Where a small aircraft's wing leaves its pod, the corner round the leading edge disturbs the air; a filler piece is to smooth it on the left side. The pod's side lies about 109 mm from the middle at the height of the wing's chord plane, and it curves inward above. The wing has a chord of about 519 mm there, its leading edge is swept 15°, and its two thin skins meet along that edge in a trimmed joint. The wing is unbolted upward for transport and must take the filler with it. Over the wing the pod's skin is a loose fairing, which lifts off first; seen from above, its edge ends 0.75 mm short of the filler. Air speed is 36 m/s, in sun up to 40 °C. We need 100 a year.

The filler must leave with the wing, so it is bonded to the wing's skins only and stands 0.5 mm clear of the pod. Its section changes all the way round the nose, and a printed PA12 piece follows that without a tool.

Each section is a corner with a hollow outer face. The legs are 20 mm long at the leading edge, where the air meets the corner head on, and shrink to 10 mm at the ends. It reaches back about 80 mm over the wing and 50 mm under it. The thin edges keep about 1.5 mm of material, since a feathered edge would print badly and chip.

The glue gap is 0.65 mm at the leading edge and closes to 0.15 mm at the ends. The extra room takes up the uneven joint where the two trimmed skins meet.

The model, in CadQuery:

```python
"""Left root blend. Bonded round the wing's nose; it stands just clear of the pod."""

import math
import cadquery as cq

GAP = 0.5  # between the blend and the pod; also the extra glue at the leading edge
BUTT = 0.15  # glue line at the blend's ends
SEAM_Z = 470
POD_ROWS = [  # y, half width, height over the seam, depth under it, fullness above, fullness below
    (20, 0, 0, 0, 0.6, 0.6), (35, 14, 17, 14, 0.6, 0.6), (70, 30, 40, 33, 0.6, 0.6), (140, 54, 76, 57, 0.6, 0.62),
    (260, 88, 125, 84, 0.62, 0.65), (420, 118, 163, 100, 0.63, 0.68), (620, 137, 177, 103, 0.63, 0.7),
    (820, 143, 174, 100, 0.63, 0.72), (1020, 140, 165, 97, 0.64, 0.75), (1200, 130, 157, 93, 0.67, 0.79),
    (1330, 117, 152, 87, 0.72, 0.8), (1440, 102, 149, 72, 0.77, 0.8), (1545, 86, 146, 53, 0.8, 0.8)]
NOSE_Y = POD_ROWS[0][0]
POD_LEAN = {1: 0.07, -1: 0.1}  # both halves lean in from the seam: the chine, and the draft
BLEND_LEGS, BLEND_REACH, BLEND_EDGE = (20, 10), {1: 0.4, -1: 0.32}, 1.5  # wing root blend: at the nose and at its ends; how far over and under the wing; its edges
WING_Z = 586  # height of the wing's chord plane, on which this model has z = 0
APEX_Y, ROOT_CHORD = 840, 540
TIP_X, TIP_Y, TIP_CHORD = 1465, 1225, 260
WING_THICK = (0.07, 0.053)  # of the chord, over and under the chord plane
WING_WALL = 1.2


def sin(degrees):
    return math.sin(math.radians(degrees))


def cos(degrees):
    return math.cos(math.radians(degrees))


def root(f, low, high):
    """Where f changes its sign between low and high."""
    rising = f(low) < 0
    for _ in range(24):
        mid = (low + high) / 2
        low, high = (mid, high) if (f(mid) < 0) == rising else (low, mid)
    return low


def steps(low, high, count):
    return [low + (high - low) * k / count for k in range(count + 1)]


def pod_row(y, known={}):
    """The row of POD_ROWS at any y, on smooth curves."""
    if y in known:
        return known[y]
    knots, u = [math.sqrt(r[0] - NOSE_Y) for r in POD_ROWS], math.sqrt(y - NOSE_Y)
    k = min(sum(knot <= u for knot in knots), len(knots) - 1) - 1

    def slope(i, c):
        a, b = max(i - 1, 0), min(i + 1, len(knots) - 1)
        rates = [(POD_ROWS[q][c] - POD_ROWS[p][c]) / (knots[q] - knots[p]) for p, q in ((a, i), (i, b)) if p != q]
        return (rates[0] * (knots[b] - knots[i]) + rates[-1] * (knots[i] - knots[a])) / (knots[b] - knots[a])

    h = knots[k + 1] - knots[k]
    t = (u - knots[k]) / h
    known[y] = [(1 + 2 * t) * (1 - t) ** 2 * POD_ROWS[k][c] + t * (1 - t) ** 2 * h * slope(k, c)
                + t * t * (3 - 2 * t) * POD_ROWS[k + 1][c] + t * t * (t - 1) * h * slope(k + 1, c) for c in range(1, 6)]
    return known[y]


def pod_skin(y, t, side):
    """The outer skin over (side 1) or under (-1) the seam; t is 0 on the middle line and +-1 at the seam."""
    width, up, down, full_up, full_down = pod_row(y)
    high, full = (up, full_up) if side > 0 else (-down, full_down)
    s, q = abs(t), 1 - abs(t)
    across = s ** 3 + 3 * q * s * s * (1 - POD_LEAN[side]) + 3 * q * q * s * full
    return cq.Vector(math.copysign(width * across, t), y, high * (3 * q * s * s * full + 3 * q * q * s + q ** 3))


def pod_normal(y, t, side):
    across = pod_skin(y, t + 1e-4, side) - pod_skin(y, t - 1e-4, side)
    return across.cross(pod_skin(y + 0.01, t, side) - pod_skin(y - 0.01, t, side)).normalized() * side


def pod_point(y, t, side, depth=0.0):
    """The same, depth inside the skin, and still at y."""
    side = -1 if abs(t) == 1 else side
    point = pod_skin(y, t, side)
    if depth:
        n = pod_normal(y, t, side)
        point = point - cq.Vector(n.x, 0, n.z) * (depth / (1 - n.y ** 2))
    return cq.Vector(point.x, y, 0) if abs(t) == 1 else point


def pod_z(x, y, side, depth=0.0):
    return pod_point(y, root(lambda t: pod_point(y, t, side, depth).x - abs(x), 0, 1) if x else 0, side, depth).z


class Foil:
    """A straight-tapered lifting surface, mirrored about x = 0: span along x, chord along y, thickness along z."""

    def __init__(self, first, last, wall):
        """first, last: x, leading edge, chord, height over and under the chord plane."""
        self.first, self.last, self.wall = first, last, wall

    def row(self, x):
        f = (abs(x) - self.first[0]) / (self.last[0] - self.first[0])
        return [a + (b - a) * f for a, b in zip(self.first[1:], self.last[1:])]

    def point(self, x, t, side, depth=0.0):
        """A point of the NACA four-digit outline, depth inside the skin; t runs from nose (0) to tail (1)."""
        lead, chord, up, down = self.row(x)
        chord, high = chord - 2 * self.wall, (up if side > 0 else down) - self.wall
        z = high * (2.969 * t - 1.26 * t ** 2 - 3.516 * t ** 4 + 2.843 * t ** 6 - 1.036 * t ** 8)
        rise = high * (2.969 - 2.52 * t - 14.064 * t ** 3 + 17.058 * t ** 5 - 8.288 * t ** 7)
        out = (self.wall - depth) / math.hypot(rise, 2 * chord * t)
        return cq.Vector(x, lead + self.wall + chord * t * t - rise * out, (z + 2 * chord * t * out) * side)


WING = Foil((0, APEX_Y, ROOT_CHORD, *(ROOT_CHORD * t for t in WING_THICK)), (TIP_X, TIP_Y, TIP_CHORD, *(TIP_CHORD * t for t in WING_THICK)), WING_WALL)
WING_LIFT = WING_Z - SEAM_Z


def blend_corners(share):
    """A section of the root blend, from its lower (-1) round the nose (0) to its upper end (1): its points on the wing, in the corner, and halfway and right up the pod."""
    side = 1 if share >= 0 else -1
    t, leg = abs(share) * BLEND_REACH[side], BLEND_LEGS[0] + (BLEND_LEGS[1] - BLEND_LEGS[0]) * share ** 2
    skin = lambda x, out=BUTT + GAP * (1 - abs(share)) ** 2: WING.point(x, t, side, -out)  # the glue is thickest where the trimmed skins meet
    clear = lambda point: point.z + WING_LIFT - pod_z(point.x, point.y, 1, -GAP)
    corner = skin(root(lambda x: clear(skin(x)), 30, 135))
    along = (skin(corner.x + leg) - corner).normalized()
    out = along.cross(skin(corner.x, 1) - corner).cross(along).normalized()
    turned_up = lambda reach, angle: corner + (along * cos(angle) + out * sin(angle)) * reach
    half, flank = [turned_up(reach, root(lambda angle: clear(turned_up(reach, angle)), 20, 178)) for reach in (leg / 2, leg)]
    return corner + along * leg, corner, half, flank


def blend_section(share):
    wing, corner, half, flank = blend_corners(share)
    axis = (wing - corner).cross(flank - corner)
    a, b = (axis.cross(way).normalized() * BLEND_EDGE for way in (wing - corner, half - flank))
    middle = corner + (a + b) * (1 / (1 + a.dot(b) / BLEND_EDGE ** 2))
    return cq.Wire.assembleEdges([
        cq.Edge.makeLine(wing, corner),
        cq.Edge.makeThreePointArc(corner, half, flank),
        cq.Edge.makeLine(flank, flank + b),
        cq.Edge.makeBezier([flank + b, middle, wing + a]),
        cq.Edge.makeLine(wing + a, wing),
    ])


upper, lower = [cq.Solid.makeLoft([blend_section(side * share) for share in steps(0, 1, 8)]) for side in BLEND_REACH]

result = cq.Workplane(obj=upper).union(cq.Workplane(obj=lower))
```
